Four encoder magnets turn side by side, each under its own angle sensor, and each disturbs its neighbours' readings. This piece must keep their fields apart. The datum is the middle magnet's axis.

- Magnets: 5 mm across, 2 mm thick, all at one height. The middle one turns in a 10 mm hub, the others in 9 mm hubs.
- Outer hubs: 15.6 mm away at 90°, 16.4 mm at 210°, 17.2 mm at 330°.
- Supports: M3 standoffs at ±22 mm both ways, ending level with the magnets' undersides; 3 mm spacers above carry the sensor board.
- Leads pass 31 mm above the axis.
- Remaining error at the middle sensor: a few tenths of a degree.
- Up to 80 °C, dry. 400 a year.

A stray field is best led away where it leaves the magnet, so I put soft steel round all four magnets at their own height. DC01 conducts the field well and keeps little magnetism of its own. The plate is 2 mm thick, as thick as the magnets, and covers their whole side.

The hubs turn, so each hole is 1 mm larger than its hub: 11 mm in the middle and 10 mm for the others. The narrowest bridge between two magnets is then 15.6 - 5.5 - 5 = 5.1 mm of steel. I estimate 0.2° of error left at the middle sensor, to be tested.

The outline is a 54 mm square with 4 mm corners, which stays 4 mm below the leads. Four 3.2 mm holes take the board's screws, so the shield is clamped between standoffs and spacers and needs no fixings of its own. It is flat, so it is laser cut, tumbled and zinc plated against rust.

The part in CadQuery (millimetres):

```python
"""Magnet shield. Shorts each magnet's stray field before it reaches the neighbours' sensors."""

import math
import cadquery as cq


def polar(radius, angle):
    return radius * math.cos(math.radians(angle)), radius * math.sin(math.radians(angle))


MODULE = 0.8
PINION_TEETH = 20
GEARS = {19: 90, 21: 210, 23: 330}  # teeth: direction from the pinion
GEAR_AT = {teeth: polar(MODULE * (teeth + PINION_TEETH) / 2, angle) for teeth, angle in GEARS.items()}
ENCODER_SIDE = 54
ENCODER_R = 4
CUP_D = 9
PINION_HUB_D = 10
MAGNET_H = 2
STANDOFFS = [(-22, -22), (22, -22), (22, 22), (-22, 22)]
BOARD_HOLE = 3.2
SHIELD_T, SHIELD_GAP = MAGNET_H, 0.5  # soft steel round all four magnets; the error left at the middle sensor is estimated at 0.2 degrees

shield = (
    cq.Workplane("XY")
    .box(ENCODER_SIDE, ENCODER_SIDE, SHIELD_T, centered=(True, True, False))
    .edges("|Z")
    .fillet(ENCODER_R)
    .faces(">Z")
    .workplane(origin=(0, 0, 0))
    .hole(PINION_HUB_D + 2 * SHIELD_GAP)
    .pushPoints(list(GEAR_AT.values()))
    .hole(CUP_D + 2 * SHIELD_GAP)
    .pushPoints(STANDOFFS)
    .hole(BOARD_HOLE)
)

result = shield
```
